A leg traction unit of 10 kg hangs on the rail across an operating table's foot end. This part is its only hold. Datum: the middle of the rail's section.

- Rail: 25 mm high, 10 mm thick, its corners anything from sharp to 3 mm round. Studs 11 mm across carry it from the table's side. Its ends are free.
- The unit's back plate lies 11 mm outside the datum. It has clearance holes for four M5 screws, 15 mm to each side and 22 mm above and below.
- The table begins 17 mm inside the datum.
- The rope pulls the unit toward the table with up to 420 N, 46 mm above the datum and 56 mm to one side. It may also rise by up to 70 degrees. It then leaves a sheave whose middle lies 37 mm outside the datum and 33.5 mm above it, and round which the rope runs at a radius of 13 mm.
- Staff slide the unit along the rail and lock it with one tool, from below.
- Wiped with disinfectant; 50 a year.

The pull's offsets set the size. Tilting is worst when the rope rises at 48 degrees and passes the datum at 63 mm: 420 x 0.063 = 26 Nm. A rail with 3 mm round corners has 19 mm of flat height to take it, as about 1400 N. The lower lip bears that 3.1 mm from its root; even on 10 mm of its length it would bend with only 55 MPa, and 6061-T6 yields at about 275. Twisting is 420 x 0.056 = 24 Nm; over a 50 mm long hook that is 470 N at each end.

I mill it from one block of 6061-T6, 50 mm long, 64 mm high and 23 mm deep. That leaves it 5 mm clear of the table. The slot is 25.2 x 10.2 mm, and its corners are broached nearly sharp so that square-edged rails enter too. A 13 mm opening toward the table passes the studs, with a 6.9 mm thick lip above and below it behind the rail. The slot is open at both ends, so the hook slides on from the rail's end.

Four M5 threads, 12 mm deep, take the back plate's screws. An M8 thread from below lets one screw press up on the rail's lower edge.

The model, in CadQuery:

```python
"""Rail hook. x points to the table, y along the rail, z up; the middle of the rail's section lies at x = 8, z = 835."""

import cadquery as cq

PITCH = {2: 0.4, 2.5: 0.45, 3: 0.5, 4: 0.7, 5: 0.8, 6: 1, 8: 1.25, 10: 1.5, 12: 1.75}
RAIL = (10, 25)
RAIL_Z = 835
END_RAIL_X = 8
RAIL_PLAY = 0.1
SPINE_X = (-13, -3)
HOOK_LONG = 50


def tapped(plane, spots, m, depth):
    """Blind threads, with three pitches of core hole under them."""
    threads = plane.pushPoints(spots).circle(m / 2).extrude(depth)
    cores = plane.pushPoints(spots).circle((m - PITCH[m]) / 2).extrude(depth + 3 * PITCH[m])
    return threads.union(cores)


def rail_jaw(length):
    """The slot that slides along a table rail, open toward the rail's studs. Its corners are broached, so that any 25 x 10 rail enters."""
    slot = (
        cq.Workplane("XY")
        .box(RAIL[0] + 2 * RAIL_PLAY, length, RAIL[1] + 2 * RAIL_PLAY)
        .edges("|Y")
        .fillet(0.3)
    )
    mouth = cq.Workplane("XY").box(20, length, 13, centered=(False, True, True))
    return slot.union(mouth)


HOOK_SPOTS = [(y, RAIL_Z + z) for y in (-15, 15) for z in (-22, 22)]
HOOK_KNOB = (END_RAIL_X, 0, RAIL_Z - 32)

hook = (
    cq.Workplane("XY", origin=(SPINE_X[1], 0, RAIL_Z))
    .box(END_RAIL_X + 12 - SPINE_X[1], HOOK_LONG, 64, centered=(False, True, True))
    .edges("|Y")
    .fillet(3)
    .cut(rail_jaw(2 * HOOK_LONG).translate((END_RAIL_X, 0, RAIL_Z)))
    .cut(tapped(cq.Workplane("YZ", origin=(SPINE_X[1], 0, 0)), HOOK_SPOTS, 5, 12))
    .cut(cq.Workplane("XY", origin=HOOK_KNOB).circle(8 / 2).extrude(21))
)

result = hook
```
